A battery tray of 31 kg is pushed by hand into a robot's box, and something has to steer it and then hold it sideways. You're designing that something: one each side, 20 a year.

Measure forward from the rear wall's inner face, and sideways from the centre line. The deck is 5 mm 5052 aluminium. The tray's sides stand 105 mm out and are straight from 6 mm above the deck; below that they are rounded. Its straps bulge to 106.2 mm, from 19 mm above the deck. It enters through an opening whose edges are 112 mm out, and can arrive anywhere between them. A cross stop stands on the deck with its rear face 453 mm forward. The box's side wall is 137 mm out.

On a rough road the tray pushes sideways with about 300 N. The bay is damp, and gets acid vapour and salt.

Steering needs a straight edge close to the tray and a wide mouth. A flat strip does both, so this is one laser-cut piece of 8 mm 5052, welded to the deck. Turned over, the same strip serves the other side.

The thickness comes from the tray's rounded corner: the strip must reach above 6 mm to meet the straight side, and stay under the straps at 19 mm.

Its inner edge runs 106 mm from centre, which leaves the tray 1 mm a side. Over the last 52 mm at the rear it slants out to 116 mm. That is beyond the opening's edge at 112 mm, so a tray entering off centre meets the slope and not a blunt end. A 40 mm radius eases the change.

The strip is 20 mm wide and 444 mm long, from the cross stop to 9 mm short of the rear wall. Beside it 11 mm stays free to the side wall. One long weld on the outer edge carries 300 N easily. It's made before the side wall goes on, since a torch won't fit in 11 mm. The inner edge gets no bead: one of over 3.5 mm would catch the tray's rounded corner. But salt and acid damp would creep under the strip there and eat into the aluminium. So once the box is welded, that edge and the strip's ends are closed with polyurethane sealant, put on through the opening and wiped down to 2 mm.

CAD program (CadQuery, mm):

```python
"""Tray guide. Lies on the deck beside the tray; its rear end leads the tray in.

x runs rearward, with the rear wall's inner face at x = 481 and its outer face at BOX_REAR; y is measured from the centre line and z from the deck's top.
"""

import cadquery as cq

SKIN = 3
BOX_REAR = 486
TRAY_X = 200
TRAY_HALF = 166
GUIDE_T = 8
GUIDE_Y = 106
GUIDE_WIDTH = 20
TRAY_STOP_X = TRAY_X - TRAY_HALF - 2 * SKIN

end, outer = BOX_REAR - 14, GUIDE_Y + GUIDE_WIDTH
guide = (
    cq.Workplane("XY")
    .polyline([(TRAY_STOP_X, GUIDE_Y), (end - 52, GUIDE_Y), (end, GUIDE_Y + 10), (end, outer), (TRAY_STOP_X, outer)])
    .close()
    .extrude(GUIDE_T)
    .edges(cq.selectors.NearestToPointSelector((end - 52, GUIDE_Y, GUIDE_T / 2)))
    .fillet(40)
    .edges("|Z and >X")
    .fillet(3)
)

result = guide
```
